- Function: tuning coil of a small FM transmitter, and its only antenna.
- Carrier: between 270 and 320 MHz, with about 5 pF across the coil, to be trimmed by hand on the bench.
- Datum: a point on the centreline of the board's top face; x runs along the board, y across it.
- Connections: plated 0.7 mm holes at (0, 1.65) and (2.475, -1.65) through the 0.6 mm board.
- The part also carries this end of the board 0.35 mm above the floor of a plastic sleeve.
- Room: from a microphone at x = -0.4 to the board's end at x = 4.2; the sleeve's roof is 4.0 mm above the board.
- Worn by a songbird: keep it near 0.1 g. 200 a year.

The roof allows a coil nearly 4 mm across, and a wide coil gives the most inductance and radiating area for its wire. Enamelled copper of 0.5 mm is wound on a 2.8 mm mandrel, which makes it 3.8 mm across, lying on the board.

The holes are on opposite sides, so the count must end on a half turn. With 4.5 turns at 0.55 mm pitch, Wheeler's formula gives about 55 nH, and 5 pF tunes that to 303 MHz, inside the band. Spreading the turns raises the frequency. The 0.05 mm gaps and the enamel keep neighbouring turns apart.

Each end runs straight down from the coil's mid-height, through its hole and 0.35 mm beyond, where it stands on the sleeve's floor. The wire is about 52 mm long: 52 x 0.196 x 0.00896 = 0.09 g. It is thick enough to hold its shape while the turns are adjusted.

The part in FreeCAD (millimetres):

```python
"""Backpack coil. x runs from the board's far tip and z from its underside, so the brief's datum is at (10, 0, 0.6)."""

import FreeCAD as App
import Part
from FreeCAD import Vector

BOARD_T = 0.6
SPRING_WIRE = 0.35  # wire of the cell's contact spring, whose foot lies under the same board
COIL_WIRE = 0.5
COIL_R = 1.65  # to the middle of the wire, wound on a mandrel of 2.8
PACK_COIL_X = 10
PACK_COIL_WINDING = [(4.5, 0.55)]  # turns and pitch
UNDER_BOARD = SPRING_WIRE  # the coil's legs stand on the sleeve's floor, as the contact spring's foot does
COIL_AXIS = COIL_R + COIL_WIRE / 2
PACK_COIL_END = PACK_COIL_X + sum(turns * pitch for turns, pitch in PACK_COIL_WINDING)
PACK_COIL_LEGS = [(PACK_COIL_X, COIL_R), (PACK_COIL_END, -COIL_R)]


def wire_section(start, direction, diameter):
    return Part.Wire(Part.Circle(start, direction, diameter / 2).toShape())


def winding(centre, spoke, runs):
    """Right-handed turns about x that start at centre + COIL_R * spoke."""
    axis = Vector(1, 0, 0)
    rotation = App.Rotation(spoke, axis.cross(spoke), axis)
    helices = []
    for turns, pitch in runs:
        helix = Part.makeHelix(pitch, turns * pitch, COIL_R)
        helix.Placement = App.Placement(centre, rotation)
        helices.extend(helix.Edges)
        centre = centre + Vector(turns * pitch, 0, 0)
    return helices


def make_backpack_coil():
    """Both legs go down through the board."""
    turns = winding(Vector(PACK_COIL_X, 0, BOARD_T + COIL_AXIS), Vector(0, 1, 0), PACK_COIL_WINDING)
    start = Vector(*PACK_COIL_LEGS[0], -UNDER_BOARD)
    end = Vector(*PACK_COIL_LEGS[1], -UNDER_BOARD)
    first_leg = Part.makeLine(start, turns[0].Vertexes[0].Point)
    last_leg = Part.makeLine(turns[-1].Vertexes[-1].Point, end)
    path = Part.Wire([first_leg] + turns + [last_leg])
    return path.makePipeShell([wire_section(start, Vector(0, 0, 1), COIL_WIRE)], True, False)


result = make_backpack_coil()
Part.show(result)
```
